Satellite and compass modules on a drone must stand well above its power leads, each on a post of its own, and 300 posts a year are needed. The post is fixed to a 1.5 mm aluminium plate by two 2.9 × 9.5 mm tapping screws from below, 22 mm apart, and the module, Ø61 × 13 mm and 60 g, is taped on top; over its outer edge the dome leaves about 80 mm above the plate. The rotors shake it at 57 Hz and 113 Hz in hover, and nothing magnetic may be used.

Height is what the compass needs. At 58 mm the module's top comes to 71 mm, which leaves about 9 mm under the dome.

PA12 is non-magnetic and takes tapping screws directly. Printing from powder needs no tool, which suits 300 a year, and makes foot, tube and plate in one piece.

The tube is Ø16 with a Ø12 bore, open at both ends so that loose powder falls out. On a rigid foot it gives about 42 N/mm at the module's middle, 64.5 mm up, which with 0.07 kg there puts its first mode near 123 Hz. That is only 9% above the rotors' 113 Hz, and the give of the aluminium plate lowers it, so the post as drawn can resonate in hover. Before it is made, the tube must grow to Ø18 on the same bore, which gives about 79 N/mm and 168 Hz. This is to be tested on the aircraft.

The tube flares under a Ø36 plate, 2 mm thick, that gives the tape its area. The foot is 31 × 9 mm and 11 mm high, so each screw has 8 mm of nylon in its Ø2.3 hole.

CAD program (FreeCAD, mm):

```python
"""Puck mast. Lifts a satellite and compass puck under the dome, away from the power leads."""

import FreeCAD as App
import Part
from FreeCAD import Vector

MAST_D = 16
MAST_H = 58
MAST_SCREW_X = 11


def turned(*points):
    """A round solid about z through (radius, z) points."""
    corners = [Vector(r, 0, z) for r, z in points]
    face = Part.Face(Part.makePolygon(corners + corners[:1]))
    return face.revolve(Vector(0, 0, 0), Vector(0, 0, 1), 360)


def slot(spacing, width):
    """A slot face in XY, with its end centres spacing apart along x."""
    x, r = spacing / 2, width / 2
    edges = [
        Part.LineSegment(Vector(-x, -r, 0), Vector(x, -r, 0)).toShape(),
        Part.Arc(Vector(x, -r, 0), Vector(x + r, 0, 0), Vector(x, r, 0)).toShape(),
        Part.LineSegment(Vector(x, r, 0), Vector(-x, r, 0)).toShape(),
        Part.Arc(Vector(-x, r, 0), Vector(-x - r, 0, 0), Vector(-x, -r, 0)).toShape(),
    ]
    return Part.Face(Part.Wire(edges))


part = slot(2 * MAST_SCREW_X, 9).extrude(Vector(0, 0, 11))
part = part.fuse(turned((0, 0), (MAST_D / 2, 0), (MAST_D / 2, MAST_H - 10), (12, MAST_H - 2), (18, MAST_H - 2), (18, MAST_H), (0, MAST_H)))
part = part.removeSplitter()
part = part.cut(Part.makeCylinder(MAST_D / 2 - 2, MAST_H))
for x in (-MAST_SCREW_X, MAST_SCREW_X):
    part = part.cut(Part.makeCylinder(1.15, 11, Vector(x, 0, 0)))

result = part.removeSplitter()
Part.show(result)
```
